The grinding tool of a coating-repair robot has two of these cores side by side on one arbor. Each carries three abrasive segments.

- Arbor: seat 27.98 mm in diameter, with two opposite keys, 8 mm wide, standing 3 mm proud. A collar and a nut clamp both cores endwise.
- Segments: aluminium, 23 mm wide, 75 g each, reaching to 104 mm diameter. The supplier cuts their inner faces to the radius we choose; each covers about 56° there.
- The second core sits half a turn round, so its segments fill the gaps of the first.
- Speed up to 3,700 rpm; torque up to 4 N m.
- Dust, rain and knocks from weld seams.
- 80 a year.

At 3,700 rpm the core must run true and hold its segments, so it is turned: a 6061-T6 ring, 54 mm outside, 28 mm bore, 23 mm wide to match them.

The segments are glued to the rim. Each pulls outward with 0.075 × 0.041 × 387² = 460 N. On a 54 mm rim the joint is 26 × 23 mm, about 610 mm², so 0.75 MPa. The cutting force of 77 N at the tip, 25 mm out, adds about 0.7 MPa at the joint's edge. Structural adhesive carries several times that, but knocks must be tested.

Two opposite keyways, 8 mm wide and 3.3 mm deep, run right through. They keep the balance and let the same part go on turned by half a turn. About 9 mm of metal stays outside them.

Both ends of the bore have a 0.4 mm lead-in.

CAD program (FreeCAD, mm):

```python
"""Rotor."""

import FreeCAD as App
import Part
from FreeCAD import Vector

LEAD_IN = 0.4  # at the mouth of every seat


def mirrored(half):
    """An outline that is symmetric about its first axis, from its upper half."""
    return [*half, *((a, -b) for a, b in reversed(half) if b)]


KEY_W = 8
KEY_PROUD = 3.3
ROTOR_HUB_D = 54
ROTOR_W = 23
ROTOR_BORE = 28


def turn(profile):
    """Revolves corners (radius, z) about the z axis."""
    points = [Vector(r, 0, z) for r, z in profile]
    face = Part.Face(Part.makePolygon(points + points[:1]))
    return face.revolve(Vector(0, 0, 0), Vector(0, 0, 1), 360)


def key_grooves(diameter, z0, z1):
    reach = diameter / 2 + KEY_PROUD
    return Part.makeBox(2 * reach, KEY_W, z1 - z0, Vector(-reach, -KEY_W / 2, z0))


ROTOR_PROFILE = mirrored([(ROTOR_BORE / 2, ROTOR_W / 2 - LEAD_IN), (ROTOR_BORE / 2 + LEAD_IN, ROTOR_W / 2), (ROTOR_HUB_D / 2, ROTOR_W / 2)])

rotor = turn(ROTOR_PROFILE)
rotor = rotor.cut(key_grooves(ROTOR_BORE, -ROTOR_W, ROTOR_W))

result = rotor
Part.show(result)
```
